Each of our air cylinders leaves the works with two spare air ports closed, so we need 6,000 of these closures a year. Users take them out to fit a hose there instead, and may put them back elsewhere.

Take the body's flat side as zero. The port is M5 x 0.8 with 4.5 mm of full thread and a 5.5 mm countersunk mouth. A polyester sealing washer, 7.8 x 4.7 x 0.5 mm, lies on the flat and must stay on the closure when it is taken out. Pressure is 10 bar, proof 15, which pushes with about 30 N. The closure may stand up to 5 mm out from the side. It should turn with either a screwdriver or a spanner. Indoor air with paper dust.

A small threaded piece that gets removed and refitted in aluminium should not seize, so it is brass C360, nickel plated. Hexagon bar of 7 mm across flats gives the spanner faces without milling. The rest is turned and parted off, and a slot 1 mm wide and 1.2 deep is milled across the head for a screwdriver.

The shank is 4.5 mm long. Less the 0.5 washer, 4.0 enters the port, so the head clamps the washer before the plug reaches the end of the full thread. Under the head a neck, 3.9 mm across and 1.2 long, lets the head pull down without thread in the way. The washer's 4.7 hole is forced over the 5 mm thread once and then stays on the neck. The head is 3 mm high, so the plug stands 3.5 mm out with its washer.

The model, in CadQuery:

```python
"""Port plug. The face that bears on the gasket is z = 0."""

from math import cos, radians
import cadquery as cq

M5 = (5, 0.8)
PLUG_AF, PLUG_HEAD, PLUG_SLOT_W, PLUG_SLOT_DEPTH = 7, 3, 1, 1.2
PLUG_CHAMFER = 0.2
PLUG_SHANK, PLUG_NECK_D, PLUG_NECK_L, PLUG_TIP = 4.5, 3.9, 1.2, 0.5  # 4 long past the gasket


def half_section(*corners):
    """Half the section of a round piece, as (radius, z)."""
    return cq.Workplane("XZ").polyline(corners).close()


def hexagon(across_flats, height, chamfer_depth):
    """A hexagon on z = 0 with its corners turned off on top."""
    flat, corner = across_flats / 2, across_flats / 2 / cos(radians(30))
    blank = half_section(
        (0, 0), (corner, 0), (corner, height - chamfer_depth), (flat, height), (0, height)
    ).revolve(360, (0, 0, 0), (0, 1, 0))
    return cq.Workplane("XY").polygon(6, 2 * corner).extrude(height).intersect(blank)


r, neck = M5[0] / 2, PLUG_NECK_D / 2
shank = half_section(
    (0, -PLUG_SHANK), (r - PLUG_TIP, -PLUG_SHANK), (r, PLUG_TIP - PLUG_SHANK), (r, -PLUG_NECK_L),
    (neck, -PLUG_NECK_L), (neck, 0), (0, 0)
).revolve(360, (0, 0, 0), (0, 1, 0))
slot = cq.Workplane("XY", origin=(0, 0, PLUG_HEAD)).box(PLUG_SLOT_W, 2 * PLUG_AF, 2 * PLUG_SLOT_DEPTH)

result = hexagon(PLUG_AF, PLUG_HEAD, PLUG_CHAMFER).union(shank).cut(slot)
```
